- Covers one of two openings in the cast base of a robot, to keep cardboard dust out.
- Datum: the centre of the opening, which is 90 mm wide and 44 mm high with 12 mm corners.
- The wall round it is flat, as cast and painted, for 145 x 100 mm.
- Between wall and cover lies a soft foam seal that needs about 0.05 MPa to close. A local gap of up to 0.5 mm more does no harm.
- It is taken off now and then by a fitter with ordinary keys, and may be kicked.
- 400 a year.

A flat sheet cover suits a flat wall, and laser cutting needs no tool for 400 a year. The outline is 130 x 84 mm, which lays a 20 mm border over the wall for the seal and stays inside the flat area.

Four M6 screws sit in the middle of that border, 110 x 64 mm apart. Along the 110 mm between them the cover carries 2 x 0.05 x 20 = 2 N/mm from the foam under its two long borders. In 3 mm S235 it bows by about 0.1 mm, which the foam takes up. In 2 mm it would bow by about 0.3, still allowed; the third millimetre is for the kicks.

Corners have an 8 mm radius. The blank is tumbled, so that the fitter's hands are safe, and powder-coated.

The model, in CadQuery:

```python
"""Hatch."""

import cadquery as cq

CLEARANCE = {3: 3.4, 4: 4.5, 5: 5.5, 6: 6.6, 8: 9, 10: 11, 12: 13.5, 16: 17.5, 20: 24}
HATCH = (130, 84)


def grid(width, height, about=(0, 0)):
    return sorted({(about[0] + sx * width / 2, about[1] + sy * height / 2) for sx in (-1, 1) for sy in (-1, 1)})


HATCH_SCREWS = grid(HATCH[0] - 20, HATCH[1] - 20)
HATCH_SHEET = 3

hatch = (
    cq.Workplane("XY")
    .box(*HATCH, HATCH_SHEET, centered=(True, True, False))
    .edges("|Z")
    .fillet(8)
    .faces(">Z")
    .workplane(origin=(0, 0, HATCH_SHEET))
    .pushPoints(HATCH_SCREWS)
    .hole(CLEARANCE[6])
)

result = hatch
```
